- Grounds a transceiver's metal housing to its cage on all four sides, just inside the cage's mouth.
- Datum: mouth x 0 (rearward), centre y 0, housing underside z 0; mm.
- Housing: 13.55 x 8.55, with a rebate 0.1 deep to x 9.6 (on top to x 11.8, narrowing to 10.8 wide), deepened to 0.33 up to x 3.3.
- Cage walls may touch the housing's skin or stand 0.4 off it.
- Keep the underside open for a latch 4 wide, back to x 5.2.
- Catches available: a pocket in each side, x 4.1–5.4, z 4.9–6.5, 0.5 deep; and a slot underneath, 1.2 wide, x 7.9–9.6, 0.75 deep.
- It goes on from the rear, by hand, over the finished housing.
- The module slides in rear first; total insertion force stays under 18 N, so this part may add only a few newtons.
- 0–70 °C; 200,000 a year.

Contact has to survive a gap that varies from nothing to 0.4 mm, which calls for long, thin springs. The collar is 301 stainless strip only 0.05 mm thick, stamped in a progressive die and wrapped to shape. It lies within the 0.1 mm rebate.

Twenty-three short arched fingers stand round the front: nine on top, five on each side and four below. They crest 0.46 mm above the housing's skin and flatten into the deeper groove. Their roots are at x 2.8 and their tips point to the mouth, so the cage rides up them without snagging. Slits end in Ø0.4 mm reliefs, since a crack can start where a finger's root has a square corner. That includes the outermost slit on each side below, at x 2.8, y ±5.23. The relief of the lowest side slit is centred in it, at z 1.13; on the slit's lower edge, at z 1.0, it would miss the finger's corner by 0.05 mm. The gap at each top corner has the same relief beside both its fingers, at y ±6.33 and z 8.08, punched before the strip is wrapped. Two longer fingers crest 0.31 mm above the skin and press on the top when the gap there is smaller than that; beyond it the short ones alone make contact.

A 4.6 mm gap underneath clears the latch. Both ends turn up into the slot, and a lanced dent on each side drops into its pocket.

With the module hard against one wall, the fingers beside the top corners may yield at their roots, which the corner reliefs narrow by 0.08 mm, to 0.85 mm on top and 0.9 mm at the sides.

CAD program (FreeCAD, mm):

```python
"""EMI collar."""

import math

import FreeCAD as App
import Part
from FreeCAD import Vector

WIDTH = 13.55
HEIGHT = 8.55
EDGE_R = 0.4
ROOF = 7.6
NOSE_TOP = 8.8
COLLAR_T, COLLAR_X, COLLAR_GAP = 0.05, (0.2, 9.5), 4.6
REBATE = 2 * COLLAR_T  # the edge that leads into the cage lies below the housing's skin
COLLAR_Y, COLLAR_TOP = WIDTH / 2 - REBATE, HEIGHT - REBATE  # inner faces
TONGUE_X, TONGUE_W = 11.7, (11.8, 10.6)
FINGER_ROOT, FINGER_PITCH, SLIT, RELIEF_D = 2.8, 1.45, 0.25, 0.4
FINGER = [(0.35, 21, 1), (1.05, -42, 0.95), (0.15, 0, 0)]  # straight, bend angle, inner radius; the crest spans the module's whole play in the cage
LEAF_ROOT, LEAF_END, LEAF_Y, LEAF_W = 8.8, 4.1, 2.45, 1.8
LEAF = [(0.2, 17, 0.6), (0.55, -34, 4), (0.63, 0, 0)]
DENT_X, DENT_Z, DENT_L, DENT_W, DENT_SLIT = 4, 5.7, 1.55, 1.1, 0.13
DENT = [(0.1, -16, 0.6), (1.1, 0, 0)]  # lanced, since spring strip tears in so deep a dimple
TOP_ROW, SIDE_ROW = (0, 12.4, 9), (4.6, 6.7, 5)  # middle, width and number of fingers
RAIL_Z = SIDE_ROW[0] - SIDE_ROW[1] / 2 - SLIT  # the corners below this stay whole
FOOT_ROW = (COLLAR_GAP / 2 + 1.4, 2.8, 2)
TUCK_X, TUCK_SLOT, TUCK_R, TUCK_LEG = (8, COLLAR_X[1]), 1.2, 0.2, 0.35  # both ends hook into the slot under the housing
TUCK = [((COLLAR_GAP - TUCK_SLOT) / 2 - TUCK_R, -90, TUCK_R), (TUCK_LEG, 0, 0)]


def block(xs, width, zs, ys=(0,)):
    """Boxes between two x and two z, centred on each y."""
    return Part.makeCompound([
        Part.makeBox(xs[1] - xs[0], width, zs[1] - zs[0], Vector(xs[0], y - width / 2, zs[0]))
        for y in ys
    ])


def both_sides(half):
    """A plan outline from its half at +y."""
    return half + [(x, -y) for x, y in reversed(half)]


def heading(angle):
    """The unit vector at an angle in degrees, from +x towards +z."""
    return Vector(math.cos(math.radians(angle)), 0, math.sin(math.radians(angle)))


def strip(legs, thickness, width):
    """A bent strip that starts along +x with its underside at z = 0.

    The last leg is straight.
    """
    end, way = Vector(0, width / 2, thickness / 2), 0
    stations = [(end, way)]  # along the middle of the strip
    for length, angle, radius in legs:
        end = end + heading(way) * length
        stations.append((end, way))
        if angle:
            r = math.copysign(radius + thickness / 2, angle)
            centre = end + heading(way + 90) * r
            for turn in (angle / 2, angle):
                stations.append((centre - heading(way + turn + 90) * r, way + turn))
            end, way = stations[-1]

    under, over = [
        [p + heading(a + 90) * offset for p, a in stations]
        for offset in (-thickness / 2, thickness / 2)
    ]
    profile = []
    last = over[0]
    for skin in (under, over[::-1]):
        profile += [Part.LineSegment(last, skin[0]), Part.LineSegment(skin[0], skin[1])]
        for i in range(2, len(skin), 3):
            profile.append(Part.Arc(skin[i - 1], skin[i], skin[i + 1]))
            profile.append(Part.LineSegment(skin[i + 1], skin[i + 2]))
        last = skin[-1]
    wire = Part.Wire([curve.toShape() for curve in profile])
    return Part.Face(wire).extrude(Vector(0, -width, 0))


def spread(pitch, count):
    """Evenly spaced positions, centred on 0."""
    return [(i - (count - 1) / 2) * pitch for i in range(count)]


def finger_row(width, count):
    """Arched fingers side by side, from their roots along +x."""
    slits = block((-FINGER_ROOT, FINGER_ROOT), SLIT, (-1, 1), spread(FINGER_PITCH, count - 1))
    return strip(FINGER, COLLAR_T, width).cut(slits)


def frame(origin, x_axis, normal):
    """The placement with this origin, x axis and z axis."""
    x, z = Vector(*x_axis), Vector(*normal)
    return App.Placement(Vector(*origin), App.Rotation(x, z.cross(x), z, "ZXY"))


def place(part, plane):
    """A part moved from the origin into a plane's frame."""
    part.Placement = plane.multiply(part.Placement)
    return part


def reliefs(plane, pitch, count):
    """Round cutters in a row along a plane's y."""
    cutters = [Part.makeCylinder(RELIEF_D / 2, 1, Vector(0, y, -0.5)) for y in spread(pitch, count)]
    return place(Part.makeCompound(cutters), plane)


def rounded_block(skin):
    """The collar's inside, grown by a skin, with its long edges rounded."""
    width = 2 * (COLLAR_Y + skin)
    box = Part.makeBox(
        COLLAR_X[1] - COLLAR_X[0], width, COLLAR_TOP - REBATE + 2 * skin,
        Vector(COLLAR_X[0], -width / 2, REBATE - skin),
    )
    return box.makeFillet(EDGE_R + skin, [e for e in box.Edges if e.BoundBox.XLength > 1])


forward = (-1, 0, 0)
rows = [(frame((FINGER_ROOT, 0, COLLAR_TOP), forward, (0, 0, 1)), TOP_ROW)]
for side in (1, -1):
    rows += [(frame((FINGER_ROOT, side * COLLAR_Y, SIDE_ROW[0]), forward, (0, side, 0)), SIDE_ROW),
             (frame((FINGER_ROOT, side * FOOT_ROW[0], REBATE), forward, (0, 0, -1)), FOOT_ROW)]

# Band, open underneath for the latch post, with a tongue on top and a hook at each end
collar = rounded_block(COLLAR_T).cut(rounded_block(0))
collar = collar.cut(block(COLLAR_X, COLLAR_GAP, (-0.5, 0.5)))
outline = [
    Vector(x, y, COLLAR_TOP + COLLAR_T)
    for x, y in both_sides([(COLLAR_X[1], TONGUE_W[0] / 2), (TONGUE_X, TONGUE_W[1] / 2)])
]
tongue = Part.Face(Part.makePolygon(outline + outline[:1])).extrude(Vector(0, 0, -COLLAR_T))
corners = [
    e for e in tongue.Edges
    if e.BoundBox.XMin > TONGUE_X - 0.01 and e.BoundBox.ZLength > e.BoundBox.YLength
]
collar = collar.fuse(tongue.makeFillet(0.4, corners))
for side in (1, -1):
    end = frame((sum(TUCK_X) / 2, side * COLLAR_GAP / 2, REBATE), (0, -side, 0), (0, 0, -1))
    collar = collar.fuse(place(strip(TUCK, COLLAR_T, TUCK_X[1] - TUCK_X[0]), end))

# Rows of short fingers, their slits ending in round reliefs
collar = collar.cut(block((0, FINGER_ROOT), WIDTH + 1, (RAIL_Z, NOSE_TOP)))
collar = collar.cut(block((0, FINGER_ROOT), 2 * (FOOT_ROW[0] + SLIT) + FOOT_ROW[1], (-1, 1)))
for root, (_, width, count) in rows:
    collar = collar.fuse(place(finger_row(width, count), root))
    collar = collar.cut(reliefs(root, FINGER_PITCH, count - 1))
# The same reliefs beside the end fingers, but for the straight edges along the latch's gap
ends = [(root, row[1]) for root, row in rows if row != FOOT_ROW]
ends.append((frame((FINGER_ROOT, 0, REBATE), forward, (0, 0, -1)), 2 * FOOT_ROW[0] + FOOT_ROW[1]))
for root, width in ends:
    collar = collar.cut(reliefs(root, width + SLIT, 2))

# Two long fingers on top, and a dent in each side that catches in the housing
collar = collar.cut(block((LEAF_END, LEAF_ROOT), LEAF_W + 2 * SLIT, (ROOF, NOSE_TOP), (LEAF_Y, -LEAF_Y)))
collar = collar.cut(
    block((DENT_X, DENT_X + DENT_L), WIDTH + 1, (DENT_Z - DENT_W / 2 - DENT_SLIT, DENT_Z + DENT_W / 2 + DENT_SLIT))
)
for side in (1, -1):
    root = frame((LEAF_ROOT, side * LEAF_Y, COLLAR_TOP), forward, (0, 0, 1))
    collar = collar.fuse(place(strip(LEAF, COLLAR_T, LEAF_W), root))
    collar = collar.cut(reliefs(root, LEAF_W + SLIT, 2))
    root = frame((DENT_X, side * COLLAR_Y, DENT_Z), (1, 0, 0), (0, side, 0))
    collar = collar.fuse(place(strip(DENT, COLLAR_T, DENT_W), root))

result = collar.removeSplitter()
Part.show(result)
```
